- Ties the two upright inner walls of a pallet cart's frame together, one near each end, and supports the deck.
- Datum: cart's middle, heights from its belly. Wall faces at ±304, walls 6.35 thick, slots from 108 to 133 high. Floor at 6.7, deck at 148.1.
- A lengthwise wall, x -251.9 to -244, ends in a tab from 50 to 90 high.
- Front only: a running chain, 17 wide and 89 high, centred at (-271, 85); a resistor on M4 at (-209, 45) and (-131, 45).
- Rear only: a bracket on M5 at (-100, 109) and (-86, 109).
- Both: a cable tray on M5 at (-196, 90) and (-16, 90).
- Cables to 7 mm, plugs already fitted, cross in 16 mm split grommets at x -204, -175, -136 and -20, height 134; at the rear only at -20.
- Load: 111 N m tips each wall outward.
- 400 a year.

The walls must stay upright while chain and cables pass through, so this is one flat plate, laser-cut from 6.35 mm S235 and welded in. Tabs 25 mm high enter the walls' slots and place it without a jig.

The chain's window is 26 × 102 mm, which leaves 4.5 mm beside the chain and 6.5 mm above and below it. Over the window a strip 12.1 mm high remains. The 111 N m act there as a pull of 0.91 kN between strips 122 mm apart, so the stress is 910 / (12.1 × 6.35) = 12 MPa.

Each grommet hole opens upward through a 9 mm slit, so a cable is laid in from above with its plug on. All threads are tapped straight into the plate.

Front and rear need different holes, but both sets fit on one plate. One piece therefore serves both ends, and a few holes stay empty at each.

The model, in FreeCAD:

```python
"""Cross member, drawn flat: x runs across the cart from its middle, y is the height above its belly and z the plate's thickness."""

import math
import FreeCAD as App
import Part
from FreeCAD import Vector

THIN = 1.9
MEDIUM = 4.76
PLATE = 6.35
THICK = 7.94
WALL_X = 304
WALL_FACE = WALL_X + PLATE
WALL_TAB = (50, 90)
CROSS_TAB = (108, 133)
TAB_PLAY, TAB_SHORT = 0.2, 0.5
MOTOR_WALL_X = -244
FLOOR_TOP = MEDIUM + THIN
GROMMET_HOLE = 16
TRUNK_SLIT = 9
TRUNK_X, TRUNK_Z = {"bus": -204, "controller": -175, "safety": -136, "panel": -20}, 134  # cable holes in the cross members
CABLE_TRAY_X = -106
CABLE_TRAY_SCREWS = [(x, 90) for x in (-90, 90)]
DECK_TOP = 150
DECK_UNDER = DECK_TOP - THIN
AXLE_Z = 85
TRAVEL_RUN_X = -271  # x of the chain's middle
CHAIN_WINDOW = (26, 102)  # in the cross member
LIFT_Z = 76
SWITCH_BRACKET_X = -118
SWITCH_BRACKET_SCREWS = [(x, 33) for x in (18, 32)]
RESISTOR_AT, RESISTOR_EARS = (-170, 45), 78  # a box with two fixing ears, ears apart along its length, which for the resistor lies along x
BOTH = (-1, 1)
RESISTOR_SCREWS = [(RESISTOR_AT[0] + s * RESISTOR_EARS / 2, RESISTOR_AT[1]) for s in BOTH]


def holes(d, places):
    """Round holes in the plate at hand."""
    return [Part.makeCylinder(d / 2, PLATE, Vector(x, y, 0)) for x, y in places]


def tabs(start, end, span):
    """On the plate at hand, whose ends then reach almost through to start and end."""
    return Part.makeBox(end - start - 2 * TAB_SHORT, span[1] - span[0], PLATE, Vector(start + TAB_SHORT, span[0], 0))


def slots(places, thick, span):
    """In the plate at hand, for the tabs of plates that are so thick."""
    width, height = thick + TAB_PLAY, span[1] - span[0] + TAB_PLAY
    return [Part.makeBox(width, height, PLATE, Vector(place - width / 2, sum(span) / 2 - height / 2, 0)) for place in places]


def window(x, y, width, height, radius):
    """Rectangular opening with rounded corners, centred on x and y."""
    box = Part.makeBox(width, height, PLATE, Vector(x - width / 2, y - height / 2, 0))
    return box.makeFillet(radius, [e for e in box.Edges if e.BoundBox.ZLength > PLATE / 2])


def trunk_hole(x):
    """Grommet hole with a slit up to the plate's upper edge."""
    r, half = GROMMET_HOLE / 2, TRUNK_SLIT / 2
    y = TRUNK_Z + math.sqrt(r**2 - half**2)
    left, right = Vector(x - half, y, 0), Vector(x + half, y, 0)
    arc = Part.Arc(left, Vector(x, TRUNK_Z - r, 0), right).toShape()
    slit = Part.makePolygon([right, Vector(x + half, DECK_TOP, 0), Vector(x - half, DECK_TOP, 0), left])
    return Part.Face(Part.Wire([arc] + slit.Edges)).extrude(Vector(0, 0, PLATE))


member = Part.makeBox(2 * WALL_X, DECK_UNDER - FLOOR_TOP, PLATE, Vector(-WALL_X, FLOOR_TOP, 0))
member = member.fuse(tabs(-WALL_FACE, WALL_FACE, CROSS_TAB)).removeSplitter()

cuts = slots([MOTOR_WALL_X - THICK / 2], THICK, WALL_TAB)
cuts.append(window(TRAVEL_RUN_X, AXLE_Z, *CHAIN_WINDOW, 6))
cuts += [trunk_hole(x) for x in TRUNK_X.values()]
cuts += holes(5, [(SWITCH_BRACKET_X + x, LIFT_Z + z) for x, z in SWITCH_BRACKET_SCREWS])
cuts += holes(5, [(CABLE_TRAY_X + x, z) for x, z in CABLE_TRAY_SCREWS])
cuts += holes(4, RESISTOR_SCREWS)
member = member.cut(cuts)

result = member
Part.show(result)
```
